Please design the cover for the swing drive behind a cap press's frame. It keeps fingers from a moving slider and must come off to the rear with every hose and lead still connected. Air should pass through it.

Datum: machine centreline (x, to the right seen from the front), rear face of the frame's rear plate, underside of the lid above.

- The lid reaches x −354 and at least 74 mm back; the plate reaches 95 mm down at its end.
- A separate mains cover starts at x 200.5.
- Two posts, tapped M5, end 69.5 mm behind the plate: at x −325, 74 down, and x 185, 7 down.
- Drive and leads reach 67 mm back.
- Hoses of 6 mm leave downward at x −22 and 2, and a 9 mm bundle at x 72, all centred 8 to 10 mm behind the plate.
- A pedal socket hangs from a 30 mm wide lug at x −110. The lug's underside is 83.5 down and it reaches 37 mm back. The socket is 17 mm across and centred 22 mm back.

Yearly need: 150.

Hoses and leads pass down through notches in the front edge, so the cover draws straight back without unplugging anything.

It is a tray of 1.5 mm steel sheet, laser cut, folded and powder coated: 544.5 mm long, 71 deep and 86 high. It has a rear wall, a floor and a left end wall. The lid closes the top and the mains cover continues it on the right, 1 mm away.

Three notches, 14 mm deep, run in from the floor's front edge. They are 10, 9 and 12 mm wide and leave gaps under 7 mm round the hoses, too little for a finger. A fourth, 24 mm wide and 34 deep, passes the pedal socket. The socket's lug overlaps it by 3 mm at the sides and rear and so closes it from above.

Twelve slots of 14 x 2.5 mm in the end wall let air through. Two 5.5 mm holes take M5 screws into the posts.

The model, in CadQuery:

```python
"""Rear cover.

x = 0 is the machine's centreline, y = 0 the cover's rear face and z = 0 its underside: 71 behind the plate and 86 below the lid. y runs to the rear, z up.
The BEAM and REAR_COVER values and the places of posts and socket count from the press's pivot axis and the bench.
"""

import cadquery as cq

PLATE_T = 5
BEAM_Y = 112
BEAM_TOP = 405
BEAM_BACK = BEAM_Y + PLATE_T
COVER_T = 1.5
REAR_COVER_HALF, REAR_COVER_Y, REAR_COVER_Z = 345, 188, 319
END_VENT, END_VENTS_AT, END_VENT_GRID = (14, 2.5), (-32, 41), (22, 12, 2, 6)
HOSE_NOTCHES, HOSE_NOTCH_DEEP = [(-22, 10), (2, 9), (72, 12)], 14  # place and width; the hose or bundle in each notch leaves too little room for a finger
COVER_SEAM = 200
COVER_POSTS = [(-325, 331), (COVER_SEAM - 15, 398)]
PEDAL_SOCKET_AT = (-110, 139, 321.5)
SOCKET_LUG = (30, 3)

deep, high, relief = BEAM_BACK - REAR_COVER_Y, BEAM_TOP - REAR_COVER_Z, 2 * COVER_T + 0.5
seam = COVER_SEAM - 0.5
left = -REAR_COVER_HALF
bend = 2 * COVER_T  # outside radius of the folds

# Back and end walls
cover = (
    cq.Workplane("XY")
    .workplane(offset=relief)
    .moveTo(seam, 0)
    .lineTo(left + bend, 0)
    .tangentArcPoint((-bend, -bend))
    .lineTo(left, deep)
    .lineTo(left + COVER_T, deep)
    .lineTo(left + COVER_T, -bend)
    .tangentArcPoint((COVER_T, COVER_T))
    .lineTo(seam, -COVER_T)
    .close()
    .extrude(high - relief)
)

# Floor, folded up into the back wall
floor = (
    cq.Workplane("YZ")
    .workplane(offset=left + relief)
    .moveTo(deep, 0)
    .lineTo(-bend, 0)
    .tangentArcPoint((bend, bend))
    .lineTo(0, 10)
    .lineTo(-COVER_T, 10)
    .lineTo(-COVER_T, bend)
    .tangentArcPoint((-COVER_T, -COVER_T))
    .lineTo(deep, COVER_T)
    .close()
    .extrude(seam - left - relief)
)
cover = cover.union(floor)

# End vents
vents = (
    cq.Workplane("YZ", origin=(left, *END_VENTS_AT))
    .rarray(*END_VENT_GRID)
    .slot2D(*END_VENT)
    .extrude(2 * COVER_T)
)
cover = cover.cut(vents)

# Screw holes
holes = (
    cq.Workplane("XZ")
    .pushPoints([(x, z - REAR_COVER_Z) for x, z in COVER_POSTS])
    .circle(5.5 / 2)
    .extrude(5, both=True)
)
cover = cover.cut(holes)

# Notches in the floor's front edge
(x, y, _), half = PEDAL_SOCKET_AT, SOCKET_LUG[0] / 2 - 3
socket_notch = (
    cq.Workplane("XY", origin=(x, deep, 0))
    .rect(2 * half, 2 * (y + half - REAR_COVER_Y - deep))
    .extrude(COVER_T)
    .edges("|Z")
    .fillet(8)
)
cover = cover.cut(socket_notch)  # the pedal socket's lug closes this
for hose_x, wide in HOSE_NOTCHES:
    notch = (
        cq.Workplane("XY", origin=(hose_x, deep, 0))
        .slot2D(2 * HOSE_NOTCH_DEEP, wide, 90)
        .extrude(COVER_T)
    )
    cover = cover.cut(notch)

result = cover
```
